Liquid enters and leaves a cooling unit through screwed-in couplings. Design the port that joins such a coupling to a pipe.

The coupling has an M27 × 2 stud end, 16 long, to ISO 9974, and seals with a ring on the port's flat face. Behind it comes a stainless pipe, 19.05 outside and 16 inside, on the same axis, in a joint that never opens. Four of a unit's eight ports look out through a case wall 1.52 thick with a 33.4 hole, and the ring must not bear on that wall. The other four stand free inside; two of these sit on a square tube's flat wall instead of a pipe.

The port must not turn while a coupling is tightened; a plate inside the wall can be cut to suit its outer shape. Flow is 15 l/min of glycol mix at 3.5 bar or building water at 6 bar. 2,400 a year.

At 2,400 a year, turning from bar suits a port that is round inside. Hexagon bar, 38.1 mm across flats, gives a spanner its grip and a plate its key without any milling. Stainless 304 can be TIG-welded to the pipe and resists both liquids; the part is passivated.

In front, a spigot of 33 mm passes the wall. It is 1.67 mm long, so its face stands 0.15 mm proud and takes the sealing ring. Round the thread it leaves 3 mm of wall, which sees 0.6 × 27 / (2 × 3) = 2.7 MPa at 6 bar.

The thread is full for 19 mm, more than the 16 mm stud, with 5 mm of run-out behind. A 16 mm bore follows, like the pipe's, where the liquid moves at 1.24 m/s. At the back a 19.5 mm socket, 8 mm deep, centres the pipe for welding. The length is 42 mm.

The part in CadQuery (millimetres):

```python
"""Main boss. A threaded port at z = 0, with a spigot for a case's wall, and a tube's socket at the far end."""

from math import cos, radians, tan
import cadquery as cq

LINER_T = 1.52
MAIN_BOSS = dict(across=38.1, length=42, spigot=33, lip=LINER_T + 0.15, thread=27, pitch=2, stud=16, tap=19, bore=16, socket=19.5)
SOCKET_DEPTH = 8  # of a tube in its boss


def turned(*profile):
    """A closed profile of (diameter, z), revolved about z."""
    return cq.Workplane("XZ").polyline([(d / 2, z) for d, z in profile]).close().revolve(360, (0, 0, 0), (0, 1, 0))


size = MAIN_BOSS

length, lip, tap, thread, bore = size["length"], size["lip"], size["tap"], size["thread"], size["bore"]
core, floor = thread - size["pitch"], tap + 2.5 * size["pitch"]

port = turned((0, 0), (thread, 0), (thread, -tap), (core, -tap), (core, -floor), (bore, -floor - (core - bore) / 2 * tan(radians(20))),
              (bore, SOCKET_DEPTH - length), (size["socket"], SOCKET_DEPTH - length), (size["socket"], -length), (0, -length))

result = (
    cq.Workplane("XY", origin=(0, 0, -length))
    .polygon(6, size["across"] / cos(radians(30)))
    .extrude(length - lip)  # held by a spanner while a stud end is tightened
    .faces(">Z")
    .workplane()
    .circle(size["spigot"] / 2)
    .extrude(lip)
    .cut(port)
)
```
